A pool robot scrubs with two brush halves across its nose. This part is the body of one half: it carries six soft brush rings and turns them at 79 rpm under water. Distances run outward along the axis from its inner end face.

- Inner bearing: a fixed steel pin, 8 mm across, reaching in 20 mm.
- Drive: a hexagon 10 mm across flats enters from outside and ends at 117.2 mm. It tapers by 0.6 degrees a side, from 10 mm at its root at 135.2 mm to 9.62 mm at its end. A fixed bush faces the part's outer end at 135.4 mm.
- Torque: about 0.2 N m.
- Rings: each 21.5 mm wide for a 44 mm seat, the first starting at 2.5 mm. Each has three inside grooves, 3.6 mm wide and 1.7 mm deep, at 90, 180 and 270 degrees. At 0 degrees a pair of hooks points inward, 12 mm long and 5 mm across, with barbs 6.4 mm across that catch at radius 18.7 mm.
- Rings are changed with the core in place.
- Spare room inside should take foam floats.
- 100,000 a year.

The rings settle the outside: a 44 mm tube, 131.5 mm long, with a 55 mm flange at the inner end as their stop. Three keys, 3.4 mm wide and 1.5 mm high, fill the grooves. 0.2 N m at 22.7 mm is only 9 N, spread over all the rings. Six windows of 5.2 x 13 mm take the hooks, whose barbs catch 0.6 mm a side behind the wall.

A solid core would sink and cool slowly. Ring-shaped pockets 64 mm deep from both ends leave a tube wall of 2.2 mm at the mouths, a hub, and a 3.5 mm web in the middle. The pockets take the floats.

Their draft thickens the wall toward the web. With an outer radius of 19.4 mm at the pockets' mouths, the wall's inside at the two windows beside the web lies up to 0.3 mm deeper than the barbs' shoulders, so the barbs don't reach behind it. The pockets therefore have 19.8 mm there. That gives the shoulders 0.07 mm of room at the tightest spot, beside the web, and 0.6 mm at the end rings.

The pin's bore tapers from 8.65 mm to about 8.3 mm where the pin ends. The hexagonal hole is 9.94 mm across flats at its mouth and tapers like the drive, a light press of 0.05 mm all along, and the hub ends 0.5 mm short of the bush.

It is moulded in ABS and parted along its axis. The windows face the way the mould opens, so the cavity forms them, and a slide cores each end.

The model, in CadQuery:

```python
"""Brush core. A keyed tube on a web and a long hub: round at the inner end, a hexagon at the driven one."""

import math
import cadquery as cq

hex_af = 10
sleeve_r = 26.5
core_r = 22
brush_y = 5
ring_w = 21.5
ring_count = 6
core_flange = 2.5
core_web = 64
core_draft = 0.7
pocket_r = (7.6, 19.8)  # at the mouths; the outer one lets the rings' barbs reach behind the wall even beside the web
brush_pin = (8, 50)
brush_keys = (90, 180, 270)
ring_window = (5.2, 13)
pin_draft = 0.55  # on cores, seats and ribs


def slope(degrees):
    return math.tan(math.radians(degrees))


def turned(points):
    """A half section (r, z) revolved about z."""
    return cq.Workplane("XZ").polyline(points).close().revolve(360, (0, 0, 0), (0, 1, 0))


core_end, hub_end = brush_y + core_flange + ring_count * ring_w, 139.9  # both from the robot's midline, which lies brush_y inward of the inner end face; the bush stops the hub after 0.5 mm of end play


def core_pocket():
    """A ring pocket of the brush core, from its mouth at z = 0 up to its rounded floor."""
    (inner, outer), lean = pocket_r, core_web * slope(core_draft)
    pocket = turned([(inner, 0), (outer, 0), (outer - lean, core_web), (inner + lean, core_web)])
    return pocket.faces(">Z").edges().fillet(1.5)


def core_windows():
    depth = sleeve_r + 4 - (core_r - 4.5)
    more = 2 * depth * slope(1)
    window = (
        cq.Workplane("YZ", origin=(core_r - 4.5, 0, core_flange + ring_w / 2))
        .rect(*ring_window)
        .workplane(offset=depth)
        .rect(ring_window[0] + more, ring_window[1] + more)
        .loft(ruled=True)
    )
    return [window.translate((0, 0, k * ring_w)) for k in range(ring_count)]


length, hub = core_end - brush_y, hub_end - brush_y

# tube, flange and the hub's driven end
core = turned([
    (0, 0),
    (sleeve_r + 1, 0),
    (sleeve_r + 1, core_flange - 0.4),
    (core_r, core_flange),
    (core_r, length),
    (pocket_r[0], length),
    (pocket_r[0] - (hub - length) * slope(1), hub),
    (0, hub),
])

key = cq.Workplane("XY").box(2.5, 3.4, length - 3, centered=(False, True, False)).translate((core_r - 1, 0, 1))
for heading in brush_keys:
    core = core.union(key.rotate((0, 0, 0), (0, 0, 1), heading))

for window in core_windows():
    core = core.cut(window)

# ring pockets from both ends, with the web between them
pocket = core_pocket()
core = core.cut(pocket).cut(pocket.mirror("XY").translate((0, 0, length)))

# round bore for the pin
pin_r = (brush_pin[0] + 0.65) / 2
core = core.cut(turned([(0, 0), (pin_r, 0), (pin_r - core_web * slope(pin_draft), core_web), (0, core_web)]))

# hexagon socket with corners on the x axis, narrower towards the web
hex_depth = hub - (length - core_web)
socket_af = hex_af - 0.06
over_corners = 1 / math.cos(math.radians(30))
socket = (
    cq.Workplane("XY", origin=(0, 0, hub - hex_depth))
    .polygon(6, (socket_af - 2 * hex_depth * slope(0.6)) * over_corners)
    .workplane(offset=hex_depth)
    .polygon(6, socket_af * over_corners)
    .loft(ruled=True)
)
core = core.cut(socket)

result = core
```
